Several things pass up through a flat pad in the robot's roof, through holes cut with room to spare. Rain must not follow them down. Design the seal that goes under the pad.

From the pad's middle, x to the side and y to the rear:
- lidar, 65 mm across, at (0, -8)
- two posts, 8 mm across, at (±42, -42)
- two legs, 6.35 × 36 mm with the long side along y, at (±50, 29)
- two cables, 5.8 and 3.5 mm, together at (-14, 44); sealant may fill round them

The pad is flat inside over about 137 × 129 mm. A metal plate lies 12 mm below it. The roof, with your seal already on it, is lowered over everything at once, and comes off again for service. 200 a year.

Separate grommets would all have to line up as the roof comes down. One soft sheet does the same job and forgives small errors.

I cut it by laser from 6 mm EPDM foam, which stands weather and gives easily. That is half the height available, so it never touches the plate below. The sheet is 128 × 120 mm with 24 mm corners, and is stuck to the flat of the pad.

Each opening is smaller than what passes through it. The lidar gets 62 mm, the posts 7 mm, and the legs slots of 5 × 35 mm, so the foam is pushed aside by 0.5 to 1.5 mm and grips. The two cables share a 9.5 mm hole, just wide enough for both, and sealant closes the corners between them.

At least 7 mm of foam remains beside every opening, so the sheet does not tear when the roof is lifted off.

CAD program (build123d, mm):

```python
"""Roof gasket, where it sits in the robot: x to the left and y to the rear from the robot's middle, z up from the ground. The pad's middle is at (0, -232)."""

import math
from build123d import *

WALL = 3
GLUE = 0.19
UNDER = WALL + GLUE  # depth of what is bonded behind a shell
PAD_Y = -232
PAD_W = 140
PAD_L = 132
PAD_TOP = 714
LIDAR_Y = -240
LIDAR_D = 65
STAND_POSTS, STAND_POST_D = [(42, -274), (-42, -274)], 8
LEG_X = 50
LEG_Y = -203
LEG_W = 36
ARM_LOOM = (-14, -188)
GASKET_T = 6
UP = (0, 0, 1)


def outline(corners, plane=Plane.XY):
    """A face through corners (u, v) or (u, v, radius); a negative radius is a chamfer."""
    points, runs = [Vector(c[0], c[1]) for c in corners], []
    for k, corner in enumerate(corners):
        here, r = points[k], corner[2] if len(corner) > 2 else 0
        a, b = (points[k - 1] - here).normalized(), (points[(k + 1) % len(points)] - here).normalized()
        half = math.acos(max(-1, min(1, a.dot(b)))) / 2
        if r > 0:
            runs.append([here + a * (r / math.tan(half)), here + (a + b).normalized() * (r / math.sin(half) - r), here + b * (r / math.tan(half))])
        else:
            runs.append([here - a * r, here - b * r] if r else [here])
    edges = []
    for run, following in zip(runs, runs[1:] + runs[:1]):
        if len(run) > 1:
            edges.append(Edge.make_three_point_arc(*run) if len(run) == 3 else Edge.make_line(*run))
        if (following[0] - run[-1]).length > 1e-6:
            edges.append(Edge.make_line(run[-1], following[0]))
    return plane * Face(Wire(edges))


def panel(u0, u1, v0, v1, r=0, plane=Plane.XY):
    return outline([(u0, v0, r), (u1, v0, r), (u1, v1, r), (u0, v1, r)], plane)


def disc(d, at=(0, 0), plane=Plane.XY):
    return plane * Face(Wire.make_circle(d / 2, Plane((*at, 0))))


def at_z(z):
    return Plane.XY.offset(z)


seat = at_z(PAD_TOP - UNDER - GASKET_T)
with BuildPart() as gasket:
    extrude(panel(6 - PAD_W / 2, PAD_W / 2 - 6, PAD_Y - PAD_L / 2 + 6, PAD_Y + PAD_L / 2 - 6, 24, seat), GASKET_T, dir=UP)
    for points, d in (([(0, LIDAR_Y)], LIDAR_D - 3), (STAND_POSTS, STAND_POST_D - 1), ([ARM_LOOM], 9.5)):  # sealant fills round the two cables
        extrude([disc(d, at, seat) for at in points], GASKET_T, dir=UP, mode=Mode.SUBTRACT)
    extrude([panel(x - 2.5, x + 2.5, LEG_Y - LEG_W / 2 + 0.5, LEG_Y + LEG_W / 2 - 0.5, 0.5, seat) for x in (LEG_X, -LEG_X)], GASKET_T, dir=UP, mode=Mode.SUBTRACT)

result = gasket.part
```
